Light barriers watch for cartons on a conveyor, and each end of a beam needs a holder on the conveyor's side. The side ends in an upright lip, 24 mm high, whose top edge is the datum. Two M6 bolts with nuts pass through the lip, 30 mm apart and 16 mm below that edge. The beam runs 25 mm above it. One end of the beam is a sensor, 28 wide, 40 high and 20 deep; the other is a reflector, 50 × 40 × 8 mm. Both are centred on the beam, face each other across the conveyor, 720 mm apart, and have two M3 threads 18 mm apart at beam height. Passing hands may knock them. With both ends counted, 800 are needed a year, for a dusty hall that is sometimes wiped wet.

The sensor and the reflector share the same screw spacing and the same height, so one flat piece serves both ends. That doubles the batch and leaves a single spare to stock.

The lip is already upright and faces the right way, so no bend is needed. I cut the plate by laser from 3 mm stainless 304 and tumble it to take off the edges. It needs no paint.

It is 50 mm wide, like the reflector, and 69 mm high. It starts at the lip's lower edge, to bear on the whole of its flat, and ends level with the reflector's top, so the reflector is backed all over.

The holes are 6.6 mm for the M6 bolts and 3.4 mm for the M3 screws. This leaves a little play to level the plate before tightening, but none to aim the beam, which points where the lip faces. Over the 720 mm to the reflector, a lip that leans 1° moves the beam 13 mm, and the reflector reaches 20 mm above and below it. If a lip leans more than 1.5°, a shim goes between it and the plate.

The part in build123d (millimetres):

```python
"""Eye bracket. y is up, and the lip's top edge lies at y = 70; the face that seats on the lip is z = 0."""

from types import SimpleNamespace as Size
from build123d import *

CLEAR = {2.5: 2.9, 3: 3.4, 4: 4.5, 5: 5.5, 6: 6.6, 8: 9.0, 10: 11.0, 12: 13.5}
FLIP = Rot(180, 0, 0)
CHANNEL_Z = (625, 765)
CHANNEL_LIP = 24
CHANNEL_MID, LIP_BOLTS = sum(CHANNEL_Z) / 2, 108  # half the side's height, where y = 0; the side has a lower lip too, and the bolts in the two lie so far apart
EYE_Z = 790
REFLECTOR = (50, 40, 8)
EYE_BRACKET = Size(width=50, thick=3, bolts=30, screws=18)


def pierced(places, diameter, reach):
    """Holes that run both ways from their places, for curved and thin walls."""
    with Locations(*places):
        Cylinder(diameter / 2, 2 * reach, mode=Mode.SUBTRACT)


def window(x, y, radius, plane=Plane.XY):
    """A rounded rectangle between two spans."""
    with BuildSketch(plane) as sketch:
        with Locations((sum(x) / 2, sum(y) / 2)):
            RectangleRounded(x[1] - x[0], y[1] - y[0], radius)
    return sketch.sketch


def span(width):
    return (-width / 2, width / 2)


def flat_plate(x, y, thickness, radius=3, holes=()):
    """A laser-cut plate on z = 0; holes are (places, diameter)."""
    with BuildPart() as plate:
        extrude(window(x, y, radius), thickness)
        for places, diameter in holes:
            pierced(places, diameter, thickness)
    return plate.part


def eye_bracket_bolts():
    return [Pos(aside, LIP_BOLTS / 2) for aside in span(EYE_BRACKET.bolts)]


def eye_screws():
    return [Pos(aside, 0) * FLIP for aside in span(EYE_BRACKET.screws)]


b, beam = EYE_BRACKET, Pos(0, EYE_Z - CHANNEL_MID)
heights = (CHANNEL_Z[1] - CHANNEL_LIP - CHANNEL_MID, EYE_Z + REFLECTOR[1] / 2 - CHANNEL_MID)

result = flat_plate(span(b.width), heights, b.thick, 3, [(eye_bracket_bolts(), CLEAR[6]), ([beam * hole for hole in eye_screws()], CLEAR[3])])
```
